This compound gear has to turn around an obstacle: its fixed 1.5 mm pin stands on a bridge 6.5 mm across and 3.0 mm high above a servo's gear deck, with a 3.9 mm boss going on up to 5.95 mm. On a parallel axis 9.2 mm away, a 9-tooth acetal pinion (module 0.4, 25 degrees, 4.56 mm over tips) drives it from 1.5 to 3.75 mm above the deck with a 15.5 mm wheel below that up to 1.5 mm, and a 36-tooth nylon wheel (module 0.4, 25 degrees, 15.08 mm over tips) takes the drive from 9.0 to 12.3 mm, with an 8.1 mm pinion between them. Reductions are 4.1 in and 3.6 out, a fixed stop lies at 12.45 mm, stall torque is 0.092 N m at this gear, and 20,000 a year are needed.

The bridge stands exactly where a normal hub would go, so the gear is shaped like a hat: a 37-tooth wheel as the brim, a hollow drum over the bridge and a 10-tooth pinion on top.

The drum's bore is 7.0 mm at the mouth, which leaves nearly 0.3 mm round the bridge. Its outside is 8.9 mm and clears the neighbouring 8.1 mm pinion by about 0.7 mm. Inside, a 3.6 mm hub reaches down to the boss and lengthens the bore to 6.3 mm, so the gear stays upright although its two meshes lie far apart.

At stall the pinion carries 0.092 / 0.002 = 46 N, less about 10% for friction. That asks for a filled plastic, and PBT-GF30 differs from both mating gears. The wheel needs a face of only 1.5 mm; the pinion is 3.7 mm long and covers its mate.

The gear is moulded to size with teeth and bore in one mould half. Three gates lie under the drum's wall and feed it evenly.

The model, in build123d:

```python
"""Second gear, pinion up, on its own axis. z = 0 is the wheel's underside, 2.05 mm above the gear deck; DECK_Z is the deck's height in the servo."""

import math
from build123d import *

STEP_DRAFT = 1.0
LIP_DRAFT = 2.0
LEAD_IN = 0.3
INSIDE_R = 0.3
DECK_Z = 23.0
EDGE_R = 0.5
STEP_R = 0.3
PIN_SPAN = 9.2
STAGE_2 = (0.4, 9, 37, 0.2, 25, PIN_SPAN)  # 25 degrees thickens the roots of the loaded stages, and keeps their pinions from undercut
STAGE_3 = (0.4, 10, 36, 0.15, 25, PIN_SPAN)
BACKLASH, TIP_CLEARANCE = 0.07, 0.25  # taken off the wheels; in modules
G1_FACE, G2_FACE, G3_FACE, G4_FACE = 1.2, 1.5, 3.3, 4.6
DECK_GAP, G1_GAP, G2_GAP, G4_GAP = 0.3, 0.55, 0.45, 0.4  # over the deck and each wheel: more than float and rock take up, so only hubs touch
G1_Z = DECK_Z + DECK_GAP
G2_Z = G1_Z + G1_FACE + G1_GAP
G3_Z = G4_Z = G2_Z + G2_FACE + G2_GAP
STACK_TOP = G4_Z + G4_FACE + G4_GAP + G3_FACE
G2_H = STACK_TOP - G2_Z
G2_HUB_D, G2_HUB_Z = 3.6, 3.95
DRUM_D, DRUM_BORE, DRUM_H, DRUM_DEPTH = 8.9, 7.0, 6.55, 5.35
GEAR_BORE = 1.55


def level(z):
    return Plane.XY.offset(z)


def hanging(z):
    """A sketch plane whose extrusions go down; y keeps its sense."""
    return Plane((0, 0, z), x_dir=(-1, 0, 0), z_dir=(0, 0, -1))


def rim_at(builder, z):
    """The outer edges of the level faces at a height."""
    return [e for f in builder.faces().filter_by(Plane.XY) if abs(f.center().Z - z) < 1e-4 for e in f.outer_wire().edges()]


def circles_at(builder, z, d):
    """The round edges of one diameter at a height."""
    return [e for e in builder.edges().filter_by(GeomType.CIRCLE) if abs(e.arc_center.Z - z) < 1e-4 and abs(2 * e.radius - d) < 0.02]


def polar(r, angle):
    return (r * math.cos(angle), r * math.sin(angle))


def involute(angle):
    return math.tan(angle) - angle


def gear_outline(module, teeth, pressure_angle, thickness, tip_r, root_r):
    """Involute teeth, so thick on the pitch circle; each root is one round, tangent to both flanks. One tooth points along +x."""
    alpha, step = math.radians(pressure_angle), 2 * math.pi / teeth
    base_r = module * teeth / 2 * math.cos(alpha)

    def roll(r):
        return math.acos(min(base_r / r, 1))

    def half(r):
        return thickness / (module * teeth) + involute(alpha) - involute(roll(r))

    foot_r = root_r
    for _ in range(30):  # where the round leaves the flank
        gap = step / 2 - half(foot_r)
        foot_r += root_r - foot_r * (math.cos(roll(foot_r)) - math.sin(gap)) / math.cos(gap + roll(foot_r))
    start_r = max(base_r, foot_r)
    radii = [start_r + (tip_r - start_r) * k for k in (0, 0.05, 0.2, 0.4, 0.6, 0.8, 1)]
    with BuildSketch() as outline:
        with BuildLine():
            for at in (k * step for k in range(teeth)):
                for side in (-1, 1):
                    Spline([polar(r, at + side * half(r)) for r in radii], tangents=[polar(1, at + side * (half(r) - roll(r))) for r in (start_r, tip_r)])
                    if start_r > foot_r:
                        Line(polar(foot_r, at + side * half(start_r)), polar(start_r, at + side * half(start_r)))
                ThreePointArc(polar(tip_r, at - half(tip_r)), polar(tip_r, at), polar(tip_r, at + half(tip_r)))
                ThreePointArc(polar(foot_r, at + half(start_r)), polar(root_r, at + step / 2), polar(foot_r, at + step - half(start_r)))
        make_face()
    return outline.sketch


def pinion_tip_r(stage):
    return stage[0] * (stage[1] / 2 + stage[3] + 1)


def wheel_tip_r(stage):
    """The teeth work two modules deep."""
    return stage[5] - pinion_tip_r(stage) + 2 * stage[0]


def pinion_tooth(stage):
    return stage[0] * (math.pi / 2 + 2 * stage[3] * math.tan(math.radians(stage[4])))


def pinion_outline(stage):
    module, teeth, _, _, pressure_angle, centres = stage
    return gear_outline(module, teeth, pressure_angle, pinion_tooth(stage), pinion_tip_r(stage), centres - wheel_tip_r(stage) - TIP_CLEARANCE * module)


def wheel_outline(stage):
    """The wheel's teeth fill the pinion's gaps at the centre distance, less the backlash."""
    module, pinion_teeth, teeth, _, pressure_angle, centres = stage
    alpha, across = math.radians(pressure_angle), module * (pinion_teeth + teeth)
    working = math.acos(across / 2 * math.cos(alpha) / centres)
    thickness = math.pi * module - pinion_tooth(stage) + across * (involute(working) - involute(alpha)) - BACKLASH
    return gear_outline(module, teeth, pressure_angle, thickness, wheel_tip_r(stage), centres - pinion_tip_r(stage) - TIP_CLEARANCE * module)


with BuildPart() as gear:
    extrude(wheel_outline(STAGE_2), amount=G2_FACE)
    with BuildSketch(level(G2_FACE)):  # the drum covers the bridge
        Circle(DRUM_D / 2)
    extrude(amount=DRUM_H - G2_FACE, taper=STEP_DRAFT)
    fillet(rim_at(gear, DRUM_H) + circles_at(gear, G2_FACE, DRUM_D), EDGE_R)
    extrude(level(DRUM_H) * pinion_outline(STAGE_3), amount=G2_H - DRUM_H)
    with BuildSketch():
        Circle(DRUM_BORE / 2)
    extrude(amount=DRUM_DEPTH, taper=STEP_DRAFT, mode=Mode.SUBTRACT)
    fillet(rim_at(gear, DRUM_DEPTH), STEP_R)
    with BuildSketch(hanging(DRUM_DEPTH)):  # the hub lengthens the bore toward the wheel
        Circle(G2_HUB_D / 2)
    extrude(amount=DRUM_DEPTH - G2_HUB_Z, taper=LIP_DRAFT)
    fillet(circles_at(gear, DRUM_DEPTH, G2_HUB_D), INSIDE_R)
    Hole(GEAR_BORE / 2)
    chamfer(circles_at(gear, G2_HUB_Z, GEAR_BORE), LEAD_IN / 2)

result = gear.part
```
